- A round wall keeps dust out of a rotary stage, but has a notch at the rear for a readhead. This part closes the notch.
- Axis at the origin, y rearward, z from the mounting face; mm.
- Wall: 224.4 inside and 230 outside diameter, top z 20.5. Notch 56 wide.
- Housing top beside and behind it: z 15, 70 wide, but open 56 wide in the middle, from the notch to the rear. M2.5 threads at x ±31.5, y 114.8.
- A plate 1 thick, screwed to the housing top, closes that opening from a radius of 122.8 rearward. It goes on after this part and comes off before it.
- Readhead: 22 wide, y 112.2 to 119.2, top z 19.
- A scale of 222.8 diameter turns inside the wall. Above, a 230 diameter table rim turns with its underside at z 21.2.
- It comes off for repairs with the table in place, and must not be able to touch the scale when pushed in.
- 150 a year.

It has to slide in from behind under the rim, so I keep it 5.5 mm thick: from the housing top to the wall's own height, 0.7 below the rim.

A tongue fills the notch with 0.2 of play on each side, and its front continues the wall's inner curve, 0.8 from the scale. Two ears butt against the outside of the wall and stop the part there, so it can't be pushed into the scale. Small reliefs of 1.6 radius clear the wall's corners, so the ears seat properly.

Underneath, a pocket 28 wide makes room for the readhead. The roof left above it is 1.1 thick and 0.4 clear of the head.

The two screws sit just outside the table's rim, where a driver reaches them from above. Their heads are sunk in 2.8 mm counterbores. Curves, pocket and counterbores suit milling from 6061-T6; it is then anodised black.

CAD program (FreeCAD, mm):

```python
"""Head cover. Here z counts from its underside, which lies 15 above the mounting face."""

import FreeCAD as App
import Part
from FreeCAD import Vector
from math import asin, cos, sin, sqrt

TABLE_R = 115
BASE_T = 15
WALL_Z = 20.5
WALL_IN_R = 112.2
LEAD_IN = 0.5
SCREW = 2.5  # the usual screw of the stage
TAB_W = 70
BAY_W = 56
REAR_SCREW_X = 31.5
COVER_SCREW_Y = 114.8
COVER_R, COVER_PLAY, COVER_RELIEF_R = 122.5, 0.2, 1.6
COVER_ROOM_W, COVER_ROOM_Y, COVER_ROOM_R, COVER_ROOF, COVER_CBORE_DEPTH = 28, 120.2, 2.5, 1.1, 2.8
CLEAR = {2: 2.4, 2.5: 2.9, 3: 3.4}
CBORE_D = 5


def pair(x, y):
    return [(-x, y), (x, y)]


COVER_HOLES = pair(REAR_SCREW_X, COVER_SCREW_Y)


def on_circle(radius, x):
    return Vector(x, sqrt(radius ** 2 - x ** 2), 0)


def line(a, b):
    return Part.LineSegment(a, b).toShape()


def arc(a, b, c):
    return Part.Arc(a, b, c).toShape()


COVER_T = WALL_Z - BASE_T


def cover_outline():
    """A tongue that fills the notch, and two ears that butt against the outside of the wall."""
    half = BAY_W / 2 - COVER_PLAY
    ear = TAB_W / 2

    # chamfered corner of the tongue
    angle = asin(half / WALL_IN_R) - LEAD_IN / WALL_IN_R
    tip = Vector(WALL_IN_R * sin(angle), WALL_IN_R * cos(angle), 0)
    flank = on_circle(WALL_IN_R, half) + Vector(0, LEAD_IN, 0)

    # inside of the ear
    root = on_circle(TABLE_R, half)
    toe = on_circle(TABLE_R, ear)

    # rounded outer corner of the ear
    centre = on_circle(COVER_R - LEAD_IN, ear - LEAD_IN)
    outward = centre * (1 / (COVER_R - LEAD_IN))
    middle = outward + Vector(1, 0, 0)
    middle.normalize()
    round_start = centre + Vector(LEAD_IN, 0, 0)
    round_end = centre + outward * LEAD_IN

    right = [
        line(tip, flank),
        line(flank, root),
        arc(root, on_circle(TABLE_R, (half + ear) / 2), toe),
        line(toe, round_start),
        arc(round_start, centre + middle * LEAD_IN, round_end),
    ]
    left = [e.mirror(Vector(0, 0, 0), Vector(1, 0, 0)) for e in reversed(right)]
    outside = arc(round_end, Vector(0, COVER_R, 0), Vector(-round_end.x, round_end.y, 0))
    inside = arc(Vector(-tip.x, tip.y, 0), Vector(0, WALL_IN_R, 0), tip)
    outline = Part.Face(Part.Wire(right + [outside] + left + [inside]))

    for x, y in pair(half + 1, sqrt(TABLE_R ** 2 - half ** 2) - 1):  # room for the wall's corners
        relief = Part.Circle(Vector(x, y, 0), Vector(0, 0, 1), COVER_RELIEF_R).toShape()
        outline = outline.cut(Part.Face(Part.Wire(relief))).Faces[0]
    return outline


cover = cover_outline().extrude(Vector(0, 0, COVER_T))

room = Part.makeBox(COVER_ROOM_W, COVER_ROOM_W, COVER_T - COVER_ROOF,
                    Vector(-COVER_ROOM_W / 2, COVER_ROOM_Y - COVER_ROOM_W, 0))
room = room.makeFillet(COVER_ROOM_R, [e for e in room.Edges if e.BoundBox.ZLength > 1])
cover = cover.cut(room)

for x, y in COVER_HOLES:
    cover = cover.cut(Part.makeCylinder(CLEAR[SCREW] / 2, COVER_T + 2, Vector(x, y, -1)))
    cover = cover.cut(Part.makeCylinder(CBORE_D / 2, COVER_CBORE_DEPTH + 1,
                                        Vector(x, y, COVER_T - COVER_CBORE_DEPTH)))

result = cover
Part.show(result)
```
